Left-hand grip for a router that's steered over the work by hand. Datum: cutter axis on the work, x right, z up.

It fits on a metal arm, 10 mm wide and 11 mm deep. The arm leaves the base at x −94, centred at z 11.5. At x −107 it turns upward at 50° and ends 26.5 mm further on. Its underside has an M4 thread 19 mm up that slope. A groove in its top, 3 mm wide and 2 deep, brings two thin wires to the end. The M4 thread runs through into this groove.

A 12 mm snap-in push button belongs under the operator's thumb or finger, near x −138, z 85. It's 14 mm long behind its panel, and its plug, 5 × 3 mm and 8 mm long, must be drawn out through the grip for service.

The operator may lean on it with 250 N, about 145 mm from the cutter. Hands are dusty, sometimes gloved. Ten a year; it must come off with one key.

A shape for the palm has no flat faces to machine, and ten a year don't pay for a mould, so the grip is printed in PA12 powder.

It's a hollow oval, 84 × 50 mm in section at x −144, with its long axis leaning up and away from the operator. The walls are about 4 mm there.

The socket has 0.3 mm of play a side and is open underneath, so the grip slides along the arm's slope until it meets the end. The load acts beyond the arm's end and tries to lever the grip off. The socket's roof bears on the arm, and a 3.5 mm strap below it, held by one M4 × 12 screw, keeps the inner end down. That joint should be load tested. The screw goes 8.5 mm into the arm, and the groove starts at 9 mm: a longer one would crush the two wires together, which acts like a pressed button.

A 7 mm passage runs on from the arm's groove into the hollow, which has room for a loop of wire. The button snaps into a 2.5 mm floor, sunk in a 15 mm well.

CAD program (CadQuery, mm):

```python
"""Grip."""

import math
import cadquery as cq

CLEAR = {2: 2.2, 2.5: 2.9, 3: 3.4, 4: 4.5, 5: 5.5}
GAP = 0.3  # a side, between printed pieces and their neighbours
WALL = 2.5
BASE_W = 188
SKID_T = 1
PLATE_T = 5
FLOOR = SKID_T + PLATE_T
WIRE_DEPTH = 2
ARM_W, ARM_H, ARM_KNEE, ARM_ANGLE, ARM_RISE, ARM_R = 10, 11, 107, 50, 26.5, 5.5
ARM_Z = FLOOR + ARM_H / 2
GRIP_SCREW_AT, GRIP_SCREW_SEAT, GRIP_SPOT_D, GRIP_STRAP, GRIP_STRAP_W = 19, 3.5, 8.2, (4, 32), 15  # along the arm's rise
SOCKET_PLAY = GAP
GRIP_WAY_D = 7
GRIP_ROWS = [  # oval sections: x, middle y and z, half length, half width, lean of the length from y
    (-94.5, 0, 12, 11, 11, 90), (-100, 0, 13.5, 11.5, 11, 90), (-106, 0, 16.5, 12.5, 11, 90), (-112, 0, 21, 15, 12, 88),
    (-117, 0, 29, 18, 14, 85), (-121, 0, 41, 24, 17, 78), (-126, 0, 53, 32, 21, 70), (-134, -2, 55, 36, 24, 62),
    (-144, -8, 53, 42, 25, 54), (-153, -15, 51, 44, 23, 50), (-161, -22, 50, 40, 19, 48), (-167, -28, 46, 30, 14, 48),
    (-171, -33, 42, 15, 7, 48), (-172, -34, 41, 3, 1.5, 48)]
GRIP_ROOM_ROWS = [
    (-131, -1, 57, 24, 15, 66), (-136, -3, 55, 31, 20, 60), (-144, -8, 53, 38, 21, 54), (-153, -15, 51, 40, 19, 50),
    (-160, -21, 50, 35, 15, 48), (-166, -27, 47, 22, 9, 48)]
BUTTON, BUTTON_WAY, BUTTON_D, BUTTON_L, BUTTON_WELL_D = (-138, 7, 85), (0.2, 0.05, 1), 12, 14, 15


def rod(point, way, d, length):
    """A cylinder from a point along a direction, or against it if the length is negative."""
    return cq.Workplane(cq.Plane(origin=point, normal=way)).circle(d / 2).extrude(length)


def on_arm(along, above):
    """x and z of a place on the arm's rising part, mirrored to positive x: so far from the knee, so far above its middle line."""
    c, s = math.cos(math.radians(ARM_ANGLE)), math.sin(math.radians(ARM_ANGLE))
    return ARM_KNEE + along * c - above * s, ARM_Z + along * s + above * c


def under_arm(depth):
    """The place of the grip's screw, so far under the arm's lower face."""
    x, z = on_arm(GRIP_SCREW_AT, -ARM_H / 2 - depth)
    return -x, 0, z


def even(rows, count):
    """Rows at even steps, on smooth curves that pass through the given ones and never overshoot them."""
    steps = [math.hypot(b[0] - a[0], b[3] - a[3]) for a, b in zip(rows, rows[1:])]
    rates = [[(v - u) / h for u, v in zip(a, b)] for a, b, h in zip(rows, rows[1:], steps)]
    slopes = [rates[0], *([2 * p * q / (p + q) if p * q > 0 else 0 for p, q in zip(a, b)] for a, b in zip(rates, rates[1:])), rates[-1]]
    run, out = [0], []
    for step in steps:
        run.append(run[-1] + step)
    for i in range(count):
        s = run[-1] * i / (count - 1)
        k = min(sum(r <= s for r in run), len(steps)) - 1
        t, h = (s - run[k]) / steps[k], steps[k]
        out.append([(1 + 2 * t) * (1 - t) ** 2 * a + t * (1 - t) ** 2 * h * p + t * t * (3 - 2 * t) * b + t * t * (t - 1) * h * q
                    for a, b, p, q in zip(rows[k], rows[k + 1], slopes[k], slopes[k + 1])])
    return out


def oval_loft(rows, count):
    sections = []
    for x, y, z, length, width, lean in reversed(even(rows, count)):
        along = cq.Vector(0, -math.cos(math.radians(lean)), -math.sin(math.radians(lean)))
        sections.append(cq.Wire.makeEllipse(length + 0.01, width, cq.Vector(x, y, z), cq.Vector(1, 0, 0), along))
    return cq.Workplane(obj=cq.Solid.makeLoft(sections))


rise = (-math.cos(math.radians(ARM_ANGLE)), 0, math.sin(math.radians(ARM_ANGLE)))
down = (-math.sin(math.radians(ARM_ANGLE)), 0, -math.cos(math.radians(ARM_ANGLE)))
screw_seat = cq.Plane(origin=under_arm(GRIP_SCREW_SEAT), xDir=rise, normal=down)

# a strap under the arm is the screw's seat
strap = (
    cq.Workplane(screw_seat)
    .center(sum(GRIP_STRAP) / 2 - GRIP_SCREW_AT, 0)
    .slot2D(GRIP_STRAP[1] - GRIP_STRAP[0], GRIP_STRAP_W)
    .extrude(-2 * GRIP_SCREW_SEAT)
    .faces(cq.selectors.DirectionMinMaxSelector(screw_seat.zDir))
    .edges()
    .fillet(GRIP_SCREW_SEAT - 0.5)
)

# it slides along the rise until it meets the arm's end, so the socket is open underneath
above = ARM_H / 2 + SOCKET_PLAY
knee = ARM_KNEE - above * math.tan(math.radians(ARM_ANGLE / 2))
corners = [
    (BASE_W / 2 - 1, ARM_Z + above), (knee, ARM_Z + above), on_arm(ARM_RISE, above),
    on_arm(ARM_RISE, -ARM_H / 2), on_arm(-14, -ARM_H / 2), (BASE_W / 2 - 1, -4)]
socket = (
    cq.Workplane("XZ", origin=(0, ARM_W / 2 + SOCKET_PLAY, 0))
    .polyline([(-u, v) for u, v in corners])
    .close()
    .extrude(ARM_W + 2 * SOCKET_PLAY)
    .edges(cq.selectors.NearestToPointSelector((-knee, 0, ARM_Z + above)))
    .fillet(ARM_R + ARM_H / 2 - above)
)

x, z = on_arm(ARM_RISE, ARM_H / 2 - WIRE_DEPTH / 2)
grip = (
    strap
    .union(oval_loft(GRIP_ROWS, 20))
    .cut(oval_loft(GRIP_ROOM_ROWS, 8))
    .cut(socket)
    .cut(rod((-x, 0, z), rise, GRIP_WAY_D, 20))
    .cut(rod(under_arm(GRIP_SCREW_SEAT), down, CLEAR[4], -(GRIP_SCREW_SEAT + 1)))
    .cut(rod(under_arm(GRIP_SCREW_SEAT + 12), down, GRIP_SPOT_D, -12))
)

# the button stands in a well in the crown
crown = cq.Plane(origin=BUTTON, normal=BUTTON_WAY)
grip = (
    grip
    .union(rod(BUTTON, BUTTON_WAY, BUTTON_WELL_D + 2, -5))
    .cut(rod(BUTTON, BUTTON_WAY, BUTTON_WELL_D, 20))
    .cut(rod(BUTTON, BUTTON_WAY, BUTTON_D + 0.4, -20))
    .cut(rod(crown.toWorldCoords((0, 0, -WALL)), BUTTON_WAY, BUTTON_WELL_D, -BUTTON_L))
)

result = grip
```
